The boom of a loading arm pivots on 45 mm pins (44.9 mm actual), each held at both ends in a fork. One pin's fork plates are 19 mm thick, the other's 15.9 mm, and all have a 60.4 mm hole on the pin's axis. Design the piece that seats the pin in the plate on the head side of each fork. The same piece should suit both thicknesses.

With the plate's outer face as datum, nothing may stand out past the inner face, because shims turn there. Outside there is room. The pin's head is 56 mm across and stays clear of the piece. Each seat carries up to 40 kN sideways, changing direction as the arm works. The pin doesn't turn in it and gets no grease there, and it has to come out after years in the rain. The two seats of a fork must line up, though the forks are welded. We use 60 a year.

Seated in a 15.9 mm plate alone, the pin would press with 40,000 / (45 × 15.9) = 56 MPa and soon work the hole oval. A collar makes the seat longer: 28 mm outside the plate and a 15 mm spigot inside it. Over the 41 mm between the finished bore's chamfers the pressure falls to about 22 MPa.

The spigot is 60 mm in diameter, so it drops into the 60.4 mm hole and centres the collar for welding. At 15 mm it stays inside even the thinner plate, clear of the shims. The outside is 76 mm, which gives an 8 mm shoulder against the plate and a corner for the fillet weld all round.

Welding pulls a fork out of line, so the 45 mm bore is finished afterwards, through both sides in one setting. A collar turned to 45 mm at once would leave nothing to finish, so this one is first turned to 42 mm, which leaves 1.5 mm a side to bore out. The seat on the fork's other side is bored with it, and its designer is asked to leave 1.5 mm a side too. S355 welds to the fork plates without trouble.

The collar is turned from hollow bar. Both mouths are chamfered to 47 mm, 2.5 mm deep, so that 1 mm is left after boring to lead the pin in.

Nothing in the collar keeps rain out of the 0.1 mm gap round the pin, and rust there would lock the two together. So pin and bore are coated with waterproof anti-seize paste on assembly, and again whenever the pin has been out.

The model, in OpenSCAD:

```openscad
// Main collar. Its outer end lies on z = 0 and the plate's outer face on z = 28; the spigot points up, into the plate.
// The bore is drawn as turned; it is bored out to the pin's size after welding, and coated with anti-seize paste on assembly.

$fn = 96;

COLLAR_LENGTH = 28;
COLLAR_SPIGOT = 15;
BORE_STOCK = 1.5;  // a side, left in the bore to finish it in line after welding

bore = 45 / 2;
r = 76 / 2;
spigot = 60 / 2;
end = COLLAR_LENGTH + COLLAR_SPIGOT;

// Half the section, as [radius, height].
rotate_extrude()
    polygon([
        [bore + 1, 0],
        [r - 1, 0],
        [r, 1],
        [r, COLLAR_LENGTH - 1],
        [r - 1, COLLAR_LENGTH],
        [spigot, COLLAR_LENGTH],
        [spigot, end - 1],
        [spigot - 1, end],
        [bore + 1, end],
        [bore - BORE_STOCK, end - 1 - BORE_STOCK],
        [bore - BORE_STOCK, 1 + BORE_STOCK]
    ]);
```
